To reach the sensors in a kiosk's head, a technician takes off a cover at the back; the head has no vents and stands at eye level, so the cover should lie flush and close the opening neatly. Taken from the middle of the head's underside, the opening has corners at (±100.8, 19.2), (±140.1, 185.8) and (±71.3, 264.8), rounded 3.8, and a ledge 1.2 mm behind the outer face carries M3 threads at (±95.8, 25.5), (±133.2, 184.1) and (±68.4, 258.5). It bears only its own weight and a hand's pressure, is powder coated, and is made 300 times a year.

The ledge lies 1.2 mm deep, so a flat sheet of 1.2 mm DC01 ends flush with the head. It rests on the ledge all round and is screwed at each corner, so it needs no folds.

The six-sided outline is laser cut 0.8 mm inside the opening, 244 high and about 278 wide. The gap leaves room for two coats of powder, about 0.15 mm, and for placing. The corners are R3, which keeps that gap even round the opening's R3.8.

The six holes are 3.8 for M3 screws, wider than the usual 3.4, because the powder narrows them. They sit 5.5 mm in from the edges. Both outlines are broken 0.3, since the plate is handled whenever the sensors are aimed.

The model, in FreeCAD:

```python
"""Head cover."""

import math

import FreeCAD as App
import Part
from FreeCAD import Vector

SKIN = 1.2  # torso and head, which stand high and are kept light
EDGE_BREAK = 0.3  # on the outer panels' cut edges that a hand meets, brushed on by hand while the blank is flat
COATED_M3 = 3.8  # clearance hole that the powder narrows
HEAD_H = 284
HEAD_CORNERS = [(116, 0, 30), (161, 191, 14), (80, HEAD_H, 14)]
COVER_INSET = 20
COVER_SCREW_INSET = 25.5


def contour(corners):
    """A face through corners (x, y, radius)."""
    points = [Vector(x, y, 0) for x, y, _ in corners]
    bends = []
    for k, (at, corner) in enumerate(zip(points, corners)):
        radius = corner[2]
        if not radius:
            bends.append((at, at, at))
            continue
        back = (points[k - 1] - at).normalize()
        ahead = (points[(k + 1) % len(points)] - at).normalize()
        half_angle = back.getAngle(ahead) / 2
        length = radius / math.tan(half_angle)
        middle = at + (back + ahead).normalize() * (radius / math.sin(half_angle) - radius)
        bends.append((at + back * length, middle, at + ahead * length))

    edges = []
    for k, (start, middle, end) in enumerate(bends):
        edges.append(Part.LineSegment(bends[k - 1][2], start).toShape())
        if corners[k][2]:
            edges.append(Part.Arc(start, middle, end).toShape())
    return Part.Face(Part.Wire(edges))


def beside(before, at, after, by):
    """Where the corner lands when both its edges move to their left."""
    first, second = [Vector(a[1] - b[1], b[0] - a[0], 0).normalize() for a, b in ((before, at), (at, after))]
    moved = Vector(at[0], at[1], 0) + (first + second) * (by / (1 + first.dot(second)))
    return moved.x, moved.y


def ring(half, inset=0):
    """All corners of a symmetric outline, given its right half from the bottom up."""
    whole = half + [(-x, y, r) for x, y, r in reversed(half)]
    return [(*beside(whole[k - 1], c, whole[(k + 1) % len(whole)], inset), max(c[2] - inset, 2) if c[2] and inset else c[2]) for k, c in enumerate(whole)]


def break_edges(shape, edges, size):
    """A size of 0 leaves the blank as the laser cuts it."""
    return shape.makeChamfer(size, edges) if size else shape


COVER_SCREWS = [corner[:2] for corner in ring(HEAD_CORNERS, COVER_SCREW_INSET)]


def cover_outline(inset):
    return contour([(x, y, 3 + COVER_INSET - inset) for x, y, _ in ring(HEAD_CORNERS, inset)])


edge = EDGE_BREAK

cover = cover_outline(COVER_INSET).extrude(Vector(0, 0, -SKIN))
cover = break_edges(cover, [e for e in cover.Edges if e.BoundBox.ZLength < SKIN / 2], edge)
for x, y in COVER_SCREWS:
    cover = cover.cut(Part.makeCylinder(COATED_M3 / 2, SKIN + 2, Vector(x, y, -SKIN - 1)))

result = cover
Part.show(result)
```
